On a motorcycle's side stand, a 10 mm steel peg holds the end of a spring and needs bracing. The peg stands on a tube of 22.2 mm diameter and 3.2 mm wall, leaning 20 degrees toward the leg's pivot. Square to the peg, the tube's surface therefore falls away at 20 degrees on the far side, where there is free room. The spring pulls toward the pivot with up to 240 N, 39 mm above the tube, at every swing of the leg. Its groove in the peg begins 36 mm up and must stay free. The peg's own weld bead reaches 5 mm out from the peg and 7 mm up. The brace works in road spray, and 40,000 are made yearly.

The spring bends the peg with 240 N × 39 mm = 9.4 N m, which would otherwise enter the thin tube wall round one small hole. A flat web behind the peg is pulled in tension and spreads that moment along the tube.

I make it from 2.28 mm S235 strip, blanked and tumbled. It reaches 35 mm from the peg and 30 mm up it, which leaves the spring's groove free. Its lower edge follows the tube's 20 degree fall, so about 25 mm of seam lies flat on the tube, and some 18 mm on the peg. The inner corner is snipped by 9 mm both ways, so the web passes over the peg's weld bead. The outer edge slopes down in a curve, because the bending fades away from the peg. The other corners have radii of 1.5 and 3 mm. It is coated with the leg after welding.

The model, in CadQuery:

```python
"""Gusset."""

from math import radians, tan
import cadquery as cq

CRANK = 20
GUSSET_T, GUSSET_L, GUSSET_H, GUSSET_SNIP = 2.28, 35, 30, 9
SLOPE = tan(radians(CRANK))
GUSSET_OUTLINE = [(0, GUSSET_SNIP, 1.5), (GUSSET_SNIP, -GUSSET_SNIP * SLOPE, 1.5), (GUSSET_L, -GUSSET_L * SLOPE, 1.5),
                  (GUSSET_L, 0, 3), (22, 21, 12), (0, GUSSET_H, 1.5)]  # x runs from the peg toward the foot, y up the peg


gusset = cq.Workplane("XY").polyline([corner[:2] for corner in GUSSET_OUTLINE]).close().extrude(GUSSET_T)
for x, y, radius in GUSSET_OUTLINE:
    gusset = gusset.edges(cq.selectors.NearestToPointSelector((x, y, GUSSET_T / 2))).fillet(radius)

result = gusset
```
